Behind each breaker bay of an indoor switch cabinet, live cable terminals end 87 mm inside the rear plane of the frame, and a removable cover must shut them off from fingers. The bay is 1168 mm wide, with a like cover on the next bay. Its two rear posts are earthed and have flat faces in that plane, with tapped M6 holes, kept free of paint, 1112 mm apart at heights of 190, 1196 and 2202 mm above the floor. The cover may fill the height from 127 to 2264 mm and stand out 12 mm, and no screw head may stand proud of it. Fitters take it off to land cables; 120 are needed a year.

Terminals this close behind call for a closed sheet with no vents. I make it from 2 mm DC01, turret punched, folded and powder coated, as 120 a year don't justify a press tool of this size.

The sheet is 1164 mm wide, which leaves 4 mm between neighbours, and runs from 133 to 2262 mm high. Flanges 10 mm deep on all four sides stiffen it and hide the cut edge. They also hold the face off the posts, so a plain screw would pull the sheet in. At each of the six screws I form a dimple 8 mm deep with a 14 mm flat that bears on the post. The M6 heads, 3.3 mm high, then lie 4.7 mm below the face. Holes of 6.6 mm give some play. The dimples are masked from the powder under the heads, so that the screws earth the cover to the posts; coated there, it could become live from a loose cable.

The price is weight: 1.164 x 2.129 m of 2 mm steel is about 39 kg, a lift for two people.

The model, in CadQuery:

```python
"""Bay rear panel."""

import cadquery as cq

BEND_R = 3  # inside
SKIN_T = 2
CLEAR = {4: 4.5, 5: 5.5, 6: 6.6, 8: 9, 10: 11, 16: 17.5}  # clearance holes by thread
BREAKER_W = 1168
FRAME_TOP = 2262
FLANGE_HOLE_X = 28
PANEL_D, PANEL_GAP, DIMPLE_D = 10, 2, 14
PANEL_BOTTOM = 133
REAR_SCREW_ZS = (190, 1196, 2202)


def channel(outer, inner, axis):
    """A sheet with its face on y = 0 and two flanges folded toward +y, with the bends along the axis."""
    bends = f"|{axis} and <Y"
    centred = (True, False, True)
    hollow = cq.Workplane().box(*inner, centered=centred).edges(bends).fillet(BEND_R)
    return (
        cq.Workplane()
        .box(*outer, centered=centred)
        .edges(bends)
        .fillet(BEND_R + SKIN_T)
        .cut(hollow.translate((0, SKIN_T, 0)))
    )


def pan(width, height, depth):
    """A sheet with its face on y = 0 and four flanges folded toward +y; the corners are notched."""
    bend = BEND_R + SKIN_T
    w, h = width - 2 * bend, height - 2 * bend
    sides = channel((width, depth, h), (width - 2 * SKIN_T, depth, h), "Z")
    ends = channel((w, depth, height), (w, depth, height - 2 * SKIN_T), "X")
    return sides.union(ends)


width = BREAKER_W
screw_x = width / 2 - FLANGE_HOLE_X
screws = [(z, x) for x in (-screw_x, screw_x) for z in REAR_SCREW_ZS]

# A shallow pan whose screws sit in dimples that bear on the posts.
rise = PANEL_D - SKIN_T
cone = cq.Solid.makeCone(DIMPLE_D / 2 + rise, DIMPLE_D / 2, rise)
dimples = (
    cq.Workplane("ZX")
    .pushPoints(screws)
    .eachpoint(lambda loc: cone.moved(loc), useLocalCoordinates=True)
)
holes = cq.Workplane("ZX").pushPoints(screws).circle(CLEAR[6] / 2).extrude(PANEL_D)

result = (
    pan(width - 2 * PANEL_GAP, FRAME_TOP - PANEL_BOTTOM, PANEL_D)
    .translate((0, 0, (PANEL_BOTTOM + FRAME_TOP) / 2))
    .union(dimples.translate((0, SKIN_T, 0)))
    .cut(dimples)
    .cut(holes)
)
```
